This part clamps a turbopump's sprung bearing module up into the aluminium base, and comes out from below whenever the bearing is changed. Measured down from the module's lower face, the base has an M42 × 1 thread all the way, the oil cap's rim comes at 6.2, and oil-soaked felt presses up from the cap; the module's fixed rim spans Ø32 to Ø36, and within it a sprung ring, Ø19 to Ø26.6, must be free to drop 0.1 and no further. A nut of up to Ø10 spins on the axis, oil thrown from the bearing has to return to the felt, and the key for the job has two pins that fit Ø3 holes 28 apart; 1,500 a year are needed, for use in oil and backing vacuum.

One ring does both the clamping and the stopping. Its upper face bears on the module's fixed rim only outside Ø32. Inside that it is cut 0.1 lower, so the sprung ring moves freely and then lands on the band between Ø22 and Ø26.6.

It is 6 thick, which leaves 0.2 to the oil cap. If the ring ever works loose, the cap's rim stops it after that distance.

Two Ø3 holes, 28 apart, take the key. They go right through, so that oil can also drain by them to the felt, besides the Ø22 opening, which clears the spinning nut by 6 all round.

The ring is turned from 7075-T6. Aluminium expands with the base and keeps the clamp load when warm. Bare aluminium threads tend to seize on each other, and this one is undone at each bearing change, so it gets 10 µm of anodising.

The model, in OpenSCAD:

```openscad
// Retainer ring, the way up it is fitted. z = 0 is its lower face; the module's lower face is at z = 6.

$fn = 96;

CAP_THREAD = [42, 1];
PIN_D = 3;
CAP_PINS = 28;  // pin spanner holes
LEDGE_D = 32;
RETAINER_H = 6;
SNUB_D = 22;
TRAVEL = 0.1;
CHAMFER = 1;
eps = 0.01;

RETAINER_OUT = [
    [CAP_THREAD[0] / 2 - CHAMFER, 0],
    [CAP_THREAD[0] / 2, CHAMFER],
    [CAP_THREAD[0] / 2, RETAINER_H - CHAMFER],
    [CAP_THREAD[0] / 2 - CHAMFER, RETAINER_H]
];
RETAINER_IN = [
    [LEDGE_D / 2, RETAINER_H],
    [LEDGE_D / 2, RETAINER_H - TRAVEL],
    [SNUB_D / 2, RETAINER_H - TRAVEL],
    [SNUB_D / 2, 0]
];

difference() {
    rotate_extrude()
        polygon(concat(RETAINER_OUT, RETAINER_IN));

    // take the cap's tubular two-pin key, and drain the oil
    for (a = [0, 180])
        rotate([0, 0, a])
            translate([CAP_PINS / 2, 0, -eps])
                cylinder(d = PIN_D, h = RETAINER_H + 2 * eps);
}
```
